Mechanics open this generator set while it runs, so the engine's fan belt must be shut in. A plate already covers the back. This part covers the front on one side of the pulleys' centreline; another guard covers the other side.

- Datums: the crankshaft's axis, and the back plate's front face.
- On this side the back plate reaches 103 mm out, 103 mm below and 388 mm above the axis. Its corners are cut at 45°, by 60 mm below and 43 mm above. The guard must close onto it.
- Pulley flanges are 178 mm across on the axis and 148 mm across at 300 mm above it. They reach 35 mm forward.
- A 72 mm round spacer runs forward from the upper pulley to the fan. The guard must come off sideways past it. A sheet tunnel 84 mm wide is welded on to cover the spacer.
- Two pillars, 40 mm long with M8 threads, stand 40 mm out, at heights of 115 and 200 mm.
- 400 a year.

What matters here is a closed cover that can be taken off past the fan's spacer. The guard is a shallow tray, laser-cut from 1.52 mm DC01, folded and powder coated.

Its inner edge has no wall and stops 0.5 mm from the centreline. A half-round notch of 78 mm diameter there clears the 72 mm spacer by 3 mm, so with its two bolts out the tray slides straight off sideways.

Five walls follow the back plate's outline and are 41.5 mm deep over the front sheet. They meet the back plate just as the front sheet lands on the 40 mm pillars. That leaves 5 mm in front of the pulley flanges, and about 12 mm round the lower one.

Neighbouring walls are folded separately, with gaps of about 5 mm at the corners. This saves welding five walls together, and a finger does not pass.

Two 9 mm holes take M8 bolts into the pillars, which stand inside the belt's loop.

The model, in CadQuery:

```python
"""Narrow belt guard. x = 0 and z = 0 are the crankshaft's axis, with z up; y = 0 is the guard's front, and the back plate's front face lies at y = -41.52."""

import cadquery as cq

LIGHT = 1.52
CLEAR = {8: 9}
FAN_RISE = 300
BELT_GUARD_DEEP = 40
BELT_GUARD_BOLTS = [(-40, 115), (-40, 200)]
TUNNEL = (42, 43)
BELT_GUARD = [(-0.5, -103), (-43, -103), (-103, -43), (-103, 345), (-60, 388), (-0.5, 388)]
Y = cq.Vector(0, 1, 0)


def flange(a, b, back, depth, t):
    """Folds the edge a-b of a sheet that lies toward back. The bend has an inside radius of one thickness."""
    run = b - a
    return (
        cq.Workplane(cq.Plane(origin=a, xDir=back, normal=run.normalized()))
        .moveTo(3 * t, 0)
        .lineTo(2 * t, 0)
        .tangentArcPoint((-2 * t, -2 * t))
        .lineTo(0, -depth)
        .lineTo(t, -depth)
        .lineTo(t, -2 * t)
        .tangentArcPoint((t, t))
        .lineTo(3 * t, -t)
        .close()
        .extrude(run.Length)
    )


rim, e = [cq.Vector(x, 0, z) for x, z in BELT_GUARD], 2 * LIGHT
inward = [Y.cross((b - a).normalized()) for a, b in zip(rim, rim[1:])]
flat = [
    at + (a + b) * (e / (1 + a.dot(b)))
    for at, a, b in zip(rim, inward[:1] + inward, inward + inward[-1:])
]

result = (
    cq.Workplane("XZ")
    .polyline([(at.x, at.z) for at in flat])
    .close()
    .extrude(LIGHT)
    .pushPoints([(0, FAN_RISE)])
    .circle(TUNNEL[0] - 3)
    .cutBlind(LIGHT)
    .pushPoints(BELT_GUARD_BOLTS)
    .circle(CLEAR[8] / 2)
    .cutBlind(LIGHT)
)

for a, b, back in zip(flat, flat[1:], inward):
    relief = (b - a).normalized() * LIGHT
    result = result.union(
        flange(a - back * e + relief, b - back * e - relief, back, BELT_GUARD_DEEP + LIGHT, LIGHT)
    )
```
